Near each wing tip of a small spacecraft, a flat patch of side frame is left bare by the main thermal blanket, at four places, two of them mirror images. We want a cover for it, 48 a year. Measure from the head of an M4 screw, 7 mm across, that stands 4 mm proud of the patch. The main blanket ends 69 mm inboard. The deck's edge runs level, from 12 to 24 mm above the screw. The wing's edge, 32 deep, rises outboard at 28.4 degrees, with its lower side 64 mm below the screw. An M4 earthing screw stands at 78 outboard and 1 below; 57 mm past it along the slope, a bracket begins. The cover faces sun and vacuum, must be earthed, and has to come off for service.

Since the patch is flat, the cover can be a flat piece of the multilayer blanket cloth, 1 mm thick and laser-cut, with nothing to drape or sew to shape. Turned over, the same outline fits the mirrored places, so one cutting file makes all four.

The inboard edge stops 1 mm short of the main blanket. The top edge laps 5 mm onto the deck's edge, and the lower edge follows the slope 6 mm above the wing's lower side; both give tape something to hold, and tape peels off again. Outboard, a tongue 24 deep runs up the wing's edge and ends 3 mm before the bracket.

A 9 mm hole lets the proud screw head through, so the cloth lies flat. A 4.5 mm hole takes the earthing screw, which clamps a foil tab onto the metallised film. Alone, the tab would earth only the film which it touches, and the films beneath it would stay unearthed. So a foil strip 24 mm wide is folded to and fro between all the layers at this hole, round their lower edges, with its end brought out on the outer face, under the tab. The screw passes through every fold, and clamps every film to the strip and the strip to the tab.

The part in FreeCAD (millimetres):

```python
"""Tip blanket, drawn flat: x runs outboard and y up. The proud M4 screw, from which the brief measures, stands at x = 826, y = 558."""

import math
import FreeCAD as App
import Part
from FreeCAD import Vector

CLEARANCE = {3: 3.4, 4: 4.5, 5: 5.5, 6: 6.6, 8: 9}  # ISO 273 medium
STOCK = 12
DECK_Z = 582
UNDER_DECK = DECK_Z - STOCK
TIP_RIB_X = 826
ROOT_X, ROOT_Z, SLOPE = 352, 220, 28.4
WING_W = (16, 48)
BLANKET_T = 1
HEM_W = 22
BLANKET_END = 756
TABS = [(352, 28, 0), (646, 34, BLANKET_T)]
TIP_BLANKET_S = 700


def wing_z(x, w):
    """Height at x of a line along the slope; w is its offset square to the slope, and the wing's edge reaches from w = 16 to 48."""
    return ROOT_Z + w / math.cos(math.radians(SLOPE)) + (x - ROOT_X) * math.tan(math.radians(SLOPE))


def wing_x(z, w):
    return ROOT_X + (z - wing_z(ROOT_X, w)) / math.tan(math.radians(SLOPE))


WING = App.Placement(Vector(ROOT_X, 0, ROOT_Z), App.Rotation(Vector(0, 1, 0), -SLOPE))


def make_tip_blanket():
    start, top = BLANKET_END + 2, DECK_Z - 7
    corners = [WING.multVec(Vector(TIP_BLANKET_S, 0, w)) for w in (HEM_W, WING_W[1] - 2)]
    points = [
        Vector(start, wing_z(start, HEM_W), 0),
        *[Vector(c.x, c.z, 0) for c in corners],
        Vector(wing_x(top, WING_W[1] - 2), top, 0),
        Vector(start, top, 0),
    ]
    sheet = Part.Face(Part.makePolygon(points + points[:1])).extrude(Vector(0, 0, BLANKET_T))
    screw_hole = Part.makeCylinder(4.5, BLANKET_T + 2, Vector(TIP_RIB_X, UNDER_DECK - 12, -1))
    spot = WING.multVec(Vector(TABS[1][0], 0, TABS[1][1]))
    # for the earthing screw; here a foil strip, not drawn, is folded in between all the layers
    earth_hole = Part.makeCylinder(CLEARANCE[4] / 2, BLANKET_T + 2, Vector(spot.x, spot.z, -1))
    return sheet.cut(screw_hole).cut(earth_hole)


result = make_tip_blanket()
Part.show(result)
```
